A belt that carries cables through a soldering machine turns round an idler pulley, which needs a fixed axle. Two 6002 bearings (15 x 32 x 9 mm) sit in the pulley with 10 mm between their inner rings, centred between two side plates that stand 72 mm apart and are 12 mm thick. Loose sleeves of 15.5 mm bore fill the space outside the bearings. The axle passes through slots 15.2 mm high in the plates and ends in blocks on their outer faces, each with a blind bore of 15.05 mm, 8.3 mm deep. The blocks slide to tension the belt, which pulls with about 200 N. Sixty machines a year need one each.

The axle has to space two bearings, carry 200 N and let everything slip on from its ends. I turn it from C45 and grind the seats.

A collar 18 mm across and 10 mm wide sets the bearings apart. It bears on the inner rings only. From the collar outward the axle keeps one diameter, 14.99 mm, so the bearings, sleeves and blocks all slip on without a press.

The length is 112 mm. The blind bores lie 112.6 mm apart at their bottoms, which leaves 0.6 mm in all, so the blocks seat on the plates and not on the axle.

Each block takes 100 N, 42.5 mm from the nearer bearing's middle. That is 4,250 N mm on a section modulus of 331 mm³, or 13 MPa. Chamfers of 0.5 mm lead the ends in.

The part in FreeCAD (millimetres):

```python
"""Idler axle."""

import FreeCAD as App
import Part
from FreeCAD import Vector

LEAD_IN = 0.5
BEARING = (15, 32, 9)
AXLE_L = 112
AXLE_COLLAR = (18, 10)


def spin(corners):
    """Revolves an outline of radius and height about z."""
    points = [Vector(u, 0, v) for u, v in corners]
    face = Part.Face(Part.makePolygon(points + points[:1]))
    return face.revolve(Vector(0, 0, 0), Vector(0, 0, 1), 360)


r, half, (collar, wide), c = BEARING[0] / 2 - 0.005, AXLE_L / 2, AXLE_COLLAR, LEAD_IN
side = [(0, half), (r - c, half), (r, half - c), (r, wide / 2), (collar / 2, wide / 2)]
axle = spin([(u, -v) for u, v in side] + side[::-1])

result = axle
Part.show(result)
```
